Under each motor of a six-rotor drone is an aluminium housing, open at the bottom, where the motor's plugs are drawn out for service. Close it with a lid that comes off by hand and stays put through vibration and landings from −10 to 40 °C. The opening is a plain 40 mm bore, with a 0.5 mm chamfer at its mouth, in a rim 44 mm across. Leads cross 11 mm above the rim, so nothing may reach deeper than 10 mm. Rain enters through the motor and must run out. 360 a year.

A plain plastic plug would jam in heat and drop out in frost, because acetal moves nearly five times as much as aluminium. Here an O-ring, 37 x 1.5 mm, does the gripping. Its groove is 37.6 mm across and squeezes the cord by a fifth, or 0.3 mm. A 30 °C drop takes back only about 0.05 mm of that. The lands beside the groove are 39.9 mm, so they guide without binding.

The cap is turned, grooved, bored and parted from acetal rod. Its plug is 6 mm deep and bored to 34 mm; the flange is 1.5 mm thick and flush with the 44 mm rim. A 20 mm hole in the flange drains the housing and gives a finger its hold. At 5 g the cap hardly loads the ring; its hold under vibration is still to be tested.

The model, in build123d:

```python
"""Housing cap. An O-ring's grip holds it, hot or cold; the ring is no seal, and the housing drains through the cap."""

from build123d import *

UP = (0, 0, 1)
DOWN = (0, 0, -1)
LEAD_IN = 0.3
HOUSING_D = 44
HOUSING_BORE = 40


def rod(d, start, end, at=(0, 0, 0), along=UP, mode=Mode.ADD):
    add(Solid.make_cylinder(d / 2, end - start, Plane(at, z_dir=along).offset(start)), mode=mode)


def cone(d0, d1, start, end, at=(0, 0, 0), along=UP, mode=Mode.ADD):
    add(Solid.make_cone(d0 / 2, d1 / 2, end - start, Plane(at, z_dir=along).offset(start)), mode=mode)


def turned(points, mode=Mode.ADD):
    with BuildSketch(Plane.XZ) as half:
        Polygon(*points, align=None)
    revolve(half.sketch, Axis.Z, mode=mode)


def stepped(steps, z=0, edge=LEAD_IN):
    """A shaft of (diameter, length) steps along z, chamfered at both ends."""
    points = [(0, z)]
    for d, length in steps:
        points += [(d / 2, z), (d / 2, z + length)]
        z += length
    (r0, z0), (r1, z1) = points[1], points[-1]
    turned([points[0], (r0 - edge, z0), (r0, z0 + edge), *points[2:-1], (r1, z1 - edge), (r1 - edge, z1), (0, z1)])


def lead_in(d, at, along, size=LEAD_IN):
    cone(d + 2 * size, d, 0, size, at, along, Mode.SUBTRACT)


HOUSING_CAP_T, HOUSING_CAP_L, DRAIN_D = 1.5, 6, 20
RING_BORE, RING_CORD, RING_SQUEEZE = 37, 1.5, 0.2  # O-ring 37 x 1.5

land = (HOUSING_BORE - 0.1, HOUSING_CAP_L / 3)
groove = (HOUSING_BORE - 2 * RING_CORD * (1 - RING_SQUEEZE), HOUSING_CAP_L / 3)
with BuildPart() as cap:
    stepped([(HOUSING_D, HOUSING_CAP_T), land, groove, land], -HOUSING_CAP_T, 0.5)
    rod(RING_BORE - 3, 0, HOUSING_CAP_L, mode=Mode.SUBTRACT)
    lead_in(RING_BORE - 3, (0, 0, HOUSING_CAP_L), DOWN)
    rod(DRAIN_D, -HOUSING_CAP_T, 0, mode=Mode.SUBTRACT)  # drain and finger hole

result = cap.part
```
